A hand-cranked lift has its gears between two steel plates, 10 and 6 mm thick, whose facing sides must stay 66 mm apart and parallel. Four posts hold them, and this design serves three. Each post sits in reamed 11 mm bores that line up in both plates, and these bores also locate one plate to the other. The tips of a ratchet wheel pass 17 mm from the nearest post's axis. If someone forces the crank against the end of travel, each post takes about 400 N crosswise at its outer end. The unit must come apart for service from either side. It works in a dry casing. Yearly need: 300.

Each post has to space, locate and clamp, so it is a turned piece with a shoulder at each end. The body is 16 mm in diameter and 66 mm long between shoulders, and leaves the ratchet 9 mm. The shoulders set the distance. Spigots of 10.97 mm fit the reamed bores. They are 5 mm long, shorter than either plate is thick, so a screw head clamps the plate and not the spigot.

Both ends are tapped M8, 18 mm deep, and either plate can come off alone. The thread leaves about 1.5 mm of wall in the spigot, a section of 44 mm2. The screw's first threads pull on this wall, so the screws are tightened to 12 N m and no more. That clamps with about 12 / (0.2 x 0.008) = 7500 N, or 170 MPa in the wall even if it took the whole pull, and S235 yields at 235.

Held at both ends, the post bends with 400 x 33 mm = 13 N m, about 35 MPa in the bored body. S235 is enough, and it turns and taps easily. Zinc plating protects it.

The model, in FreeCAD:

```python
"""Gear post."""

import FreeCAD as App
import Part
from FreeCAD import Vector

PITCH = {2.5: 0.45, 3: 0.5, 4: 0.7, 5: 0.8, 6: 1, 8: 1.25, 10: 1.5, 12: 1.75, 16: 2}  # ISO metric coarse
LEAD_IN = 0.5
INNER_PLATE_Z = 60
INNER_PLATE_T = 10
OUTER_PLATE_Z = 136
POST_D, POST_SPIGOT, POST_SPIGOT_LENGTH, POST_LENGTH = 16, 11, 5, OUTER_PLATE_Z - INNER_PLATE_Z - INNER_PLATE_T
SHAFT_PLAY = 0.05
UP = Vector(0, 0, 1)
DOWN = Vector(0, 0, -1)


def tap_drill(d, pitch):
    return round(d - pitch + 0.001, 1)


def drill(shape, at, along, d, depth):
    """A blind tapped hole; it has the thread's diameter, and is drilled three pitches deeper."""
    core, core_depth = tap_drill(d, PITCH[d]), depth + 3 * PITCH[d]
    shape = shape.cut(Part.makeCylinder(d / 2, depth, at, along))
    shape = shape.cut(Part.makeCylinder(core / 2, core_depth, at, along))
    return shape.cut(Part.makeCone(core / 2, 0, 0.3 * core, at + along * core_depth, along))


def half_section(points):
    """The outline of a turned piece, from (diameter, z) points."""
    corners = [Vector(d / 2, 0, z) for d, z in points]
    return Part.Face(Part.makePolygon(corners + corners[:1]))


def steps_outline(steps, start):
    """Turned steps (diameter, end) from z = start, with a lead-in at both ends."""
    points, z = [], start
    for d, end in steps:
        points += [(d, z), (d, end)]
        z = end
    (first, _), (last, _) = points[0], points[-1]
    return [(first - 2 * LEAD_IN, start), (first, start + LEAD_IN), *points[1:-1], (last, z - LEAD_IN), (last - 2 * LEAD_IN, z)]


def turned(outline):
    """A turned piece from its outer line."""
    inside = [(0, outline[-1][1]), (0, outline[0][1])]
    return half_section(outline + inside).revolve(Vector(0, 0, 0), UP, 360)


POST_OUTLINE = steps_outline([(POST_SPIGOT - 0.03, 0), (POST_D - SHAFT_PLAY, POST_LENGTH), (POST_SPIGOT - 0.03, POST_LENGTH + POST_SPIGOT_LENGTH)], -POST_SPIGOT_LENGTH)

part = turned(POST_OUTLINE)
for z, along in ((-POST_SPIGOT_LENGTH, UP), (POST_LENGTH + POST_SPIGOT_LENGTH, DOWN)):
    part = drill(part, Vector(0, 0, z), along, 8, 18)

result = part
Part.show(result)
```
